A remote camera head tilts its camera on a horizontal shaft. The carriage is fixed to that shaft and guides the camera platform, whose height is set once for each camera.

Datum: the tilt axis, at the carriage's back face.
- Shaft end: 44 mm across, with a 20 mm centring boss 2.5 mm long and four M5 threads at radius 16, on the diagonals.
- Platform: two rods of 14.95 mm, 36 mm to each side and 12 mm in front of the datum. They slide square to the tilt axis.
- An M8 threaded rod midway between them, turned by a knob, moves the platform.
- The set height must be lockable by hand.
- Load: 100 N, acting 121 mm in front of the datum, in any attitude through a full turn.
- 60 a year.

Smooth sliding depends on two parallel holes, so this is one block of 6061, milled, with both rods' holes reamed to 15 mm in the same set-up.

The camera pulls 110 mm ahead of the rods: 100 × 0.11 = 11 N·m. A guide 50 mm high turns that into a couple of 220 N, shared by two rods. With 0.05 mm of play it lets the platform lean by 0.05/50, or 0.06°.

The block is 24 mm thick, which leaves 4.5 mm of wall before and behind each rod. At 112 mm long it has 12.5 mm outside them, enough thread for an M6 thumb screw that presses on one rod and locks the height.

The M8 thread is only 20 mm deep. The other 30 mm is drilled clear, which saves a long tapping cut.

A 20 mm recess in the back centres the block on the shaft, and four M5 screws enter from the front with sunk heads.

The part in OpenSCAD (millimetres):

```openscad
// Carriage.
// Its back, at +y, is screwed to the tilt shaft; the origin is the block's middle,
// on the tilt axis and 12 mm in front of the datum.

$fn = 96;
eps = 0.01;

CLEAR_5 = 5.5;
CLEAR_8 = 9;
COUNTERBORE_5 = 10;
NECK_SCREW_R = 16;
NECK_PILOT = [20, 3];
CARRIAGE = [112, 24, 50];
CORNER_R = 4;
RAIL_D = 15;
RAIL_X = 36;

length = CARRIAGE[0];
thick = CARRIAGE[1];
height = CARRIAGE[2];

// Goes down from the origin.
module drill(d, depth) {
    translate([0, 0, -depth])
        cylinder(d = d, h = depth + eps);
}

module counterbore(clear, head, sunk, depth) {
    drill(clear, depth + eps);
    drill(head, sunk);
}

module block() {
    linear_extrude(height, center = true)
        offset(r = CORNER_R)
            square([length - 2 * CORNER_R, thick - 2 * CORNER_R], center = true);
}

module carriage() {
    difference() {
        block();

        for (x = [-RAIL_X, RAIL_X])
            translate([x, 0, height / 2])
                drill(RAIL_D, height + eps);

        translate([0, 0, height / 2])
            drill(8, 20 + eps);
        translate([0, 0, -height / 2])
            rotate([180, 0, 0])
                drill(CLEAR_8, height - 20);

        translate([0, thick / 2, 0])
            rotate([-90, 0, 0])
                drill(NECK_PILOT[0], NECK_PILOT[1]);

        translate([0, -thick / 2, 0])
            rotate([90, 0, 0])
                for (k = [0:3])
                    rotate(45 + 90 * k)
                        translate([NECK_SCREW_R, 0, 0])
                            counterbore(CLEAR_5, COUNTERBORE_5, 5.5, thick);

        // height lock
        translate([-length / 2, 0, 0])
            rotate([0, -90, 0])
                drill(6, length / 2 - RAIL_X);
    }
}

carriage();
```
